Two belt drives in a robot arm have their motors on steel plates, which slide to tension the belt. This part holds such a plate off the casting, so that pulley and belt fit between.

Datum: the casting's machined seat.
- The plate's near face lies 22 mm from the seat.
- From the casting side comes an M4 screw that reaches 7 to 8 mm past the seat.
- From the plate side comes an M4 screw that reaches 5.2 mm past the plate's near face. It passes a slot 4.5 mm wide and 7 mm long.
- The smallest seat is a spot face of 11 mm diameter.
- Belt pull: up to 50 N sideways on one post, at the plate.
- Indoors, inside a closed housing; 2,700 a year.

This is a spacer with a thread at each end, wanted in thousands, so it should come off a bar lathe complete. I turn it from 303 stainless, which cuts freely and needs no plating that would tighten the threads.

The length is 22 mm. The two screws take at most 8 + 5.2 = 13.2 mm of it, so they never meet, and one M4 thread right through serves both ends. The post can then go in either way round.

A diameter of 9 mm fits the 11 mm spot face. It also leaves almost 2 mm of bearing face on each side of the plate's 4.5 mm slot. As a cantilever, the post sees 50 N x 22 mm = 1,100 N mm. With a section modulus of about 69 mm³ that is 16 MPa, and the end moves by only a few thousandths of a millimetre. The end edges have 0.3 mm chamfers, so no burr tilts the plate.

The model, in build123d:

```python
"""Motor post."""

from build123d import *

POST_D, POST_L = 9, 22


def outline(points, plane=Plane.XY):
    """A polygon; a third number rounds that corner."""
    turn = sum(a[0] * b[1] - b[0] * a[1] for a, b in zip(points, [*points[1:], points[0]]))
    with BuildSketch(plane) as sketch:
        Polygon(*[p[:2] for p in (points if turn > 0 else points[::-1])], align=None)
        for p in points:
            if len(p) > 2:
                fillet(sketch.vertices().sort_by_distance((p[0], p[1], 0))[0], p[2])
    return sketch.sketch


POST_PROFILE = [(2, 0), (POST_D / 2 - 0.3, 0), (POST_D / 2, 0.3), (POST_D / 2, POST_L - 0.3), (POST_D / 2 - 0.3, POST_L), (2, POST_L)]  # tapped M4 through
profile = POST_PROFILE
at = Location()

with BuildPart() as part:
    revolve(outline(profile, Plane.XZ), Axis.Z)

result = at * part.part
```
